A lathe turret's motor drives this upright shaft, which turns a cross spindle at the same speed. All heights are in mm above the spindle's axis.

- The turret's coupling takes a tang 10 thick and 12 high on a 28 shaft, tip at 130.
- The spindle's gear is a spiral bevel, module 3, 18 teeth, 20° pressure angle, 35° left-hand spiral, 13.4 face, 54 across. The axes cross at 90° at height 0. The spindle under the shaft is 31 across.
- Taper roller bearings, bore 30: the lower cone from 32 to 49, pressed on; the upper from 79 to 91, slid along by a nut until it clamps a spacer that fills the gap. The spacer's ground length sets the play.
- The nut is M30 × 1, 9 long, on top of the upper cone.
- A lip seal for a 28 shaft runs between 104 and 112.
- Peak torque 70 N m, both directions; 6,000 rpm; grease inside, coolant outside.
- 200 a year.

Teeth, journals, seal land and tang all need a hard skin over a tough core, so the shaft is 16MnCr5, carburised. It is turned, the tang milled and the teeth cut on a five-axis mill. After hardening, the journals and the seal land are ground between centres, and the teeth, which warp by more than their 0.01 mm crown, get a finishing cut in carbide.

The pinion is one piece with the shaft, so no key carries torque, and its back at 32 mm is the lower cone's shoulder. A round undercut there clears the cone's corner. The pinion's small end stops at 17.5, which leaves 2 mm over the spindle.

Diameters step down towards the tang so that everything threads on from above: 30.01 where the lower cone is pressed, 29.99 where the upper one slides, 29.98 over the thread, then 28 for the seal. Only the seal needs help: its lip would catch on the square ledges where the tang's flats end, at 118, so it goes on over a thin sleeve. At the tang, 70 N m gives about 70,000 / (0.26 × 28 × 10²) = 96 MPa in shear. Its roots have a 1 mm radius and its tip is chamfered 1 mm.

CAD program (build123d, mm):

```python
"""Input shaft."""

import math
from build123d import *

CENTRE_HEIGHT = 70  # spindle's axis to the turret's face
PRESS = 0.01
RELIEF_W, RELIEF_DEEP = 2, 0.3  # width of the undercut and of the thread's run-out; depth of the recess between the bearing seats
THREAD_UNDER = 0.02
LOWER_BEARING = (30, 55, 17, 13, 5.9, 19, 16)  # 32006, C 36 kN
UPPER_BEARING = (30, 47, 12, 9, 4, 23, 11)  # 32906, C 17 kN
RIB_TOP = 9
MODULE, TEETH, PRESSURE, SPIRAL, BACKLASH, CROWN, TIP_RELIEF = 3, 18, 20, 35, 0.06, 0.01, 0.015
ADDENDUM, DEDENDUM = 0.85 * MODULE, 1.1 * MODULE
GEAR_D, GEAR_FRONT, GEAR_BACK = 54, 17.5, 32
CONE_L = MODULE * TEETH / math.sqrt(2)
FACE_W = CONE_L - GEAR_FRONT * math.sqrt(2)
SHAFT_D, TANG_T, TANG_H, TANG_TIP, TANG_CHAMFER, TANG_ROOT, CENTRE_D = 28, 10, 12, CENTRE_HEIGHT + 60, 1, 1, 5
PRELOAD_THREAD = 30
RUN_OUT = 0.8
PRELOAD_L = 9
INPUT_JOURNAL, UPPER_SEAT = LOWER_BEARING[0] + PRESS, UPPER_BEARING[0] - PRESS  # the nut slides the upper cone
LOWER_Z, UPPER_Z = GEAR_BACK + LOWER_BEARING[2], CENTRE_HEIGHT + RIB_TOP  # the cups' backs
PRELOAD_Z = UPPER_Z + UPPER_BEARING[2]
THREAD_END = PRELOAD_Z + PRELOAD_L + 1
SPACER_LAND = 4


def section(*corners):
    """Half section of a turned piece from (diameter, z) or (diameter, z, chamfer), as (radius, z)."""
    points, out = [Vector(c[0] / 2, c[1]) for c in corners], []
    for k, (p, c) in enumerate(zip(points, corners)):
        sides = (points[k - 1], points[(k + 1) % len(points)])
        out += [p + (q - p).normalized() * c[2] for q in sides] if len(c) > 2 else [p]
    return [(p.X, p.Y) for p in out]


def groove(d, z, width, deep):
    """Corners of a groove in diameter d that runs from z to z + width; deep < 0 in a bore."""
    return [(d, z), (d - 2 * deep, z), (d - 2 * deep, z + width), (d, z + width)]


def drilled(d, depth):
    """A blind hole down from z = 0 that ends in the drill's point."""
    with BuildPart() as hole:
        with BuildSketch(Plane.XZ):
            Polygon(*section((0, 0), (d, 0), (d, -depth), (0, -depth - 0.18 * d)), align=None)
        revolve(axis=Axis.Z)
    return hole.part


def facing(x, y, z, way):
    """A place at (x, y, z) whose z axis points along `way`."""
    return Plane((x, y, z), x_dir=(0, 0, 1) if way[0] else (1, 0, 0), z_dir=way).location


SLOPE = (CONE_L - ADDENDUM) / (CONE_L + ADDENDUM)
BLANK = [(2 * GEAR_FRONT / SLOPE, GEAR_FRONT), (GEAR_D, GEAR_D / 2 * SLOPE), (GEAR_D, MODULE * TEETH - GEAR_D / 2), (2 * (MODULE * TEETH - GEAR_BACK), GEAR_BACK)]


def tooth_gap(hand):
    """One gap: spherical involute flanks on a logarithmic spiral, crowned and relieved at the tip, lofted through level sections."""
    pitch, twist = math.pi / 4, hand * math.tan(math.radians(SPIRAL)) * math.sqrt(2)
    base = math.asin(math.sin(pitch) * math.cos(math.atan(math.tan(math.radians(PRESSURE)) / math.cos(math.radians(SPIRAL)))))
    tip, root = math.atan(ADDENDUM / CONE_L), math.atan(DEDENDUM / CONE_L)

    def involute(cone):
        return math.acos(math.cos(cone) / math.cos(base)) / math.sin(base) - math.acos(math.tan(base) / math.tan(cone))

    def point(z, cone, side):
        along, mean = z / math.cos(cone), CONE_L - FACE_W / 2
        ease = CROWN * (2 * (along - mean) / FACE_W) ** 2 + TIP_RELIEF * max(0, (cone - pitch) / tip) ** 2
        half = side and (math.pi / 2 + BACKLASH / 2 / MODULE) / TEETH + involute(cone) - involute(pitch) + ease / z
        turn = side * half + twist * math.log(along / mean)
        return z * math.tan(cone) * math.cos(turn), z * math.tan(cone) * math.sin(turn)

    heights = (-0.85, -0.5, 0, 0.5, 1.1)  # of the addendum
    with BuildPart() as gap:
        for z in range(17, 32, 2):
            left, right = ([point(z, pitch + k * tip, side) for k in heights] for side in (-1, 1))
            with BuildSketch(Plane.XY.offset(z)):
                with BuildLine():
                    add([Edge.make_spline([Vector(p) for p in flank], parameters=list(heights)) for flank in (left, right)])
                    Line(left[-1], right[-1])
                    ThreePointArc(right[0], point(z, pitch - root, 0), left[0])
                make_face()
        loft()
    return gap.part


with BuildPart() as shaft:
    with BuildSketch(Plane.XZ):
        Polygon(*section((0, GEAR_FRONT), *BLANK, (INPUT_JOURNAL, GEAR_BACK), (INPUT_JOURNAL, LOWER_Z + SPACER_LAND),
                         *groove(UPPER_SEAT, LOWER_Z + SPACER_LAND, UPPER_Z - LOWER_Z - 2 * SPACER_LAND, RELIEF_DEEP)[1:],
                         *groove(UPPER_SEAT, PRELOAD_Z - 1, RELIEF_W, RUN_OUT)[:3], (PRELOAD_THREAD - THREAD_UNDER, PRELOAD_Z + 1),
                         (PRELOAD_THREAD - THREAD_UNDER, THREAD_END - 1), (SHAFT_D, THREAD_END),
                         (SHAFT_D, TANG_TIP, TANG_CHAMFER), (0, TANG_TIP)), align=None)
        with Locations((INPUT_JOURNAL / 2, GEAR_BACK + RELIEF_W / 2)):  # round undercut behind the pinion
            Circle(RELIEF_W / 2, mode=Mode.SUBTRACT)
    revolve(axis=Axis.Z)
    with BuildSketch(Plane.XZ):  # the tang's flats and chamfers
        with Locations(*[(s * (TANG_T + SHAFT_D) / 2, TANG_TIP) for s in (-1, 1)]):
            RectangleRounded(SHAFT_D, 2 * TANG_H, TANG_ROOT)
        with Locations(*[(s * TANG_T / 2, TANG_TIP) for s in (-1, 1)]):
            RegularPolygon(TANG_CHAMFER, 4)
    extrude(amount=SHAFT_D, both=True, mode=Mode.SUBTRACT)
    with Locations((0, 0, TANG_TIP), facing(0, 0, GEAR_FRONT, (0, 0, -1))):  # centre holes
        CounterSinkHole(1, CENTRE_D / 2, 3, 60)
        add(drilled(2, 5), mode=Mode.SUBTRACT)
    with PolarLocations(0, TEETH, 90):
        add(tooth_gap(1), mode=Mode.SUBTRACT)

result = shaft.part
```
